This beam joins the two end units of a robot that cleans solar modules outdoors. Positions are in mm from its mid-length, positive toward the upper end.

1. The end units' faces are 2496 apart.
2. At each end, ribs lie on both sides, 80 apart. Each takes four M8 bolts, 20 and 86 from the end and 17 above and below mid-height, with nuts inside, and two 8 mm pins at mid-height, 14 and 86 from the end.
3. A 6 kg panel stands on top: M6 pairs, 40 apart across, at -1014, -418, 178 and 774. Wind lifts it with 840 N.
4. A 2.8 kg battery hangs on one side: M6 pairs, 24 apart in height, at 561 and 919.
5. Five cables, up to 9 mm thick, run inside. They pass through the top at ±1095 (grommets for 40 mm holes); two of them enter on the battery's side at 515 (30 mm).
6. 500 a year.

The beam has to be light, straight and hollow, so I take drawn 6063-T6 rectangular tube, 80 x 60 x 2. The ribs set the 80. With panel, battery and its own 3.6 kg it sags 1.1 mm. The storm bends it with 281 N m at the bracket at 178, where two rivet-nut holes leave a section modulus of about 9,000 mm³: 31 MPa, against a yield near 170.

The 2 mm wall suits blind rivet nuts, which need 9 mm holes and no access from inside. The 56 mm of inner height takes the cable bundle, and the open ends let the ribs' nuts in.

A 6 mm hole under each end, 10 mm in, drains water. The tube is sawn to 2496 and drilled in one jig for both ends, so the rib patterns match. Anodising protects it outdoors.

The part in CadQuery (millimetres):

```python
"""Beam."""

import cadquery as cq

SPAN = 2496  # between the end plates
BEAM_W, BEAM_H, BEAM_WALL, BEAM_Z = 80, 60, 2, 210
CABLE_EXIT, EXIT_HOLE, LEAD_HOLE, LEAD_Y = 1095, 40, 30, 515  # every plug passes the grommets
RIVET_HOLE = 9
DRAIN_AT, DRAIN_HOLE = 10, 6  # under both ends
RIB_BOLT_HOLE, RIB_BOLTS = 9, [(back, BEAM_Z + y) for back in (20, 86) for y in (-17, 17)]  # from the beam's end, and height above the solar modules' frames; the beam's middle is at BEAM_Z
RIB_PIN_D = 8
RIB_PINS = [(back, BEAM_Z) for back in (14, 86)]
PANEL_Y = -120
BRACKETS = 4
BRACKET_PITCH = 596
BRACKET_BOLT = 20
BRACKET_YS = [PANEL_Y + (k - (BRACKETS - 1) / 2) * BRACKET_PITCH for k in range(BRACKETS)]
BATTERY_L = 310
BATTERY_Y = 740
ANGLE_BOLT = 24
ANGLE_HOLES = 24


def beam_holes():
    """Each hole in the beam's wall: its use, its place, the way in and its diameter."""
    top, side, ends = BEAM_H / 2, BEAM_W / 2, (-1, 1)
    holes = [("rivet", (x, y, top), (0, 0, -1), RIVET_HOLE) for y in BRACKET_YS for x in (-BRACKET_BOLT, BRACKET_BOLT)]
    holes += [("rivet", (-side, BATTERY_Y + s * (BATTERY_L / 2 + ANGLE_BOLT), z * ANGLE_HOLES / 2), (1, 0, 0), RIVET_HOLE) for s in ends for z in ends]
    holes += [("exit", (0, s * CABLE_EXIT, top), (0, 0, -1), EXIT_HOLE) for s in ends]
    holes += [("drain", (0, s * (SPAN / 2 - DRAIN_AT), -top), (0, 0, 1), DRAIN_HOLE) for s in ends]
    for use, spots, d in (("bolt", RIB_BOLTS, RIB_BOLT_HOLE), ("pin", RIB_PINS, RIB_PIN_D)):
        holes += [(use, (x * side, s * (SPAN / 2 - back), z - BEAM_Z), (-x, 0, 0), d) for s in (1, -1) for x in (-s, s) for back, z in spots]
    return holes + [("lead", (-side, LEAD_Y, 0), (1, 0, 0), LEAD_HOLE)]


bore = cq.Workplane().box(BEAM_W - 2 * BEAM_WALL, SPAN, BEAM_H - 2 * BEAM_WALL).edges("|Y").fillet(1)
beam = cq.Workplane().box(BEAM_W, SPAN, BEAM_H).edges("|Y").fillet(BEAM_WALL + 1).cut(bore)
for _, at, way, d in beam_holes():
    beam = beam.cut(cq.Workplane(cq.Plane(origin=at, normal=way)).circle(d / 2).extrude(BEAM_WALL + 1))

result = beam
```
